While the cutter works, a dividing head's spindle must be locked against 60 Nm without being pushed off centre. Design the piece that grips it.

The spindle offers a plain seat, 57.96 mm in diameter and 37 mm long, between the worm wheel and a shoulder. Two M12 screws face each other on a line square to the spindle. The line passes 36 mm above the spindle's axis, midway along the seat. One screw is set once and locked. The other is turned by a hand lever, with 1.75 mm of travel a turn, and should grip within a small part of a turn. Their tips are 9.6 and 10 mm in diameter. Nothing else holds your piece against turning.

Assembled on the spindle, it has to pass a 91 mm bearing cup. It runs in oil mist. Number needed: 400 a year.

A pad pressed on one side would bend the spindle away. A slit ring squeezed from both ends grips all round, and the two pushes cancel. It has to flex at every use, so I turn it from ductile iron bar.

The bore is 58 mm, which leaves 0.04 mm of play. Closing that shortens the circumference by π x 0.04 = 0.13 mm. The screw pushes a little above the bore, so it needs about 30 degrees. The 3 mm slit gives ample room.

The outside is 78 mm in diameter but set 4 mm above the bore's centre. That leaves 6 mm at the bottom, where the ring bends, and 14 mm at the top, where the screws push. The farthest point is 43 mm from the spindle's axis, inside the 45.5 mm allowed.

Flat-floored 13 mm pockets take the screw tips and leave 8.5 mm of iron on each side of the slit. They also stop the ring from turning: 60 Nm at 36 mm is 1.7 kN, taken along the screws. At that load the two pushes no longer quite cancel: they differ by 1.7 kN, which the ring passes sideways to the spindle and its bearings. A single pad, with friction of 0.1 in oil, would load them with 60 / (0.1 x 0.029) = 21 kN.

The part in FreeCAD (millimetres):

```python
"""Brake ring.

The spindle's axis is z, and y points up. z = 0 is the middle of the worm wheel; the seat runs from z = 15 to 52.
"""

import FreeCAD as App
import Part
from FreeCAD import Vector

CLAMP_AT = (33.5, 36)
BRAKE_D = 58
BRAKE_Z = (15, 52)
BRAKE_OFFSET, BRAKE_SLIT, BRAKE_LUG = 4, 3, 10

bottom = BRAKE_Z[0] + 0.2
height = BRAKE_Z[1] - 0.2 - bottom

ring = Part.makeCylinder(78 / 2, height, Vector(0, BRAKE_OFFSET, bottom))
ring = ring.cut(Part.makeCylinder(BRAKE_D / 2, height, Vector(0, 0, bottom)))
ring = ring.makeChamfer(0.5, [e for e in ring.Edges if isinstance(e.Curve, Part.Circle)])

slit = Part.makeBox(BRAKE_SLIT, BRAKE_D, BRAKE_Z[1], Vector(-BRAKE_SLIT / 2, 0, 0))
ring = ring.cut(slit).removeSplitter()

# flat-bottomed pockets, each place's z pointing out
pocket = Part.makeCylinder(13 / 2, 21 + 0.1, Vector(0, 0, -21))
for side in (-1, 1):
    place = App.Placement(
        Vector(side * (BRAKE_LUG + 21), CLAMP_AT[1], CLAMP_AT[0]),
        App.Rotation(Vector(0, 1, 0), side * 90),
    )
    ring = ring.cut(pocket.transformed(place.toMatrix()))

result = ring
Part.show(result)
```
